Each of the four track wheels on our pool cleaner needs something to keep it on its axle. The axle is 10 mm stainless with an M4 thread in its end; an M4 pan-head screw, head 8 mm across, goes in there with thread lock. The wheel's acetal bushing has a flange 18 mm across, whose face lies 0.4 mm behind the axle's end. That play must remain, so that the wheel turns freely. All of this sits in a round well in the wheel, 19.2 mm across, and the screw's head should stay within 6 mm of the axle's end.

Outward load comes from turning on the spot and from being picked up by a wheel: take 65 N on one wheel, the weight of the whole cleaner with 1 kg of dirt in it. Sand, chlorinated water, slow rubbing at 32 rpm. That makes 160,000 a year.

A plain disc does this. The screw clamps it against the axle's end, not against the bushing, so the 0.4 mm of play stays whatever the torque on the screw. Acetal creeps under the head and the clamping force fades; the thread lock then keeps the rubbing wheel from turning the screw out.

It is 17.6 mm across. That covers nearly all of the bushing's flange and still clears the well by 0.8 mm all round, room for sand to wash out. The hole is 4.4 mm for the M4 screw.

Pushed outward, the disc is held by the screw's head alone and bends at the head's edge. At 2.5 mm thick, 65 N in the middle of the flange, 3.2 mm beyond that edge, gives about 8 MPa there; if it all bears on the disc's rim, 12 MPa. Acetal yields at about 60 MPa, so strength is no issue. With the screw's head it stands 5.6 mm out from the axle.

I mould it in acetal, which slides on the bushing without grease and can't rust. A steel washer would be stronger, but would wear the flange once sand gets between. The outer edge is rounded by 1 mm, and the flat face is the parting line.

The model, in build123d:

```python
"""Wheel retainer."""

import math
from build123d import *

CLEAR = 4.4
RETAINER_T = 2.5
ACROSS = Plane.XZ.location  # an outline's x and y become x and z; it grows toward -y


def outline(corners, inset=0.0):
    """A face from corners (x, y) or (x, y, radius), with its edges moved inward by inset."""
    if sum(a[0] * b[1] - b[0] * a[1] for a, b in zip(corners, [*corners[1:], corners[0]])) < 0:
        corners = corners[::-1]
    points, runs = [Vector(c[0], c[1]) for c in corners], []
    for k, corner in enumerate(corners):
        come, go = (points[k] - points[k - 1]).normalized(), (points[(k + 1) % len(points)] - points[k]).normalized()
        turn = math.atan2(come.cross(go).Z, come.dot(go))
        inward = Vector(-come.Y - go.Y, come.X + go.X).normalized()
        tip = points[k] + inward * (inset / math.cos(turn / 2))
        if len(corner) > 2 and corner[2]:
            radius = max(corner[2] - inset * math.copysign(1, turn), 0.5)
            back, sag = radius * abs(math.tan(turn / 2)), radius * (1 / math.cos(turn / 2) - 1)
            runs.append([tip - come * back, tip + inward * math.copysign(sag, turn), tip + go * back])
        else:
            runs.append([tip])
    edges = []
    for run, after in zip(runs, [*runs[1:], runs[0]]):
        edges += [Edge.make_three_point_arc(*run)] if len(run) > 1 else []
        edges.append(Edge.make_line(run[-1], after[0]))
    return Face(Wire(edges))


def half_section(corners, inset=0.0):
    """An outline in radius and z, to be revolved."""
    return outline(corners, inset).moved(ACROSS)


with BuildPart() as retainer:
    revolve(half_section([(CLEAR / 2, 0), (8.8, 0), (8.6, RETAINER_T, 1), (CLEAR / 2, RETAINER_T)]), Axis.Z)

result = retainer.part
```
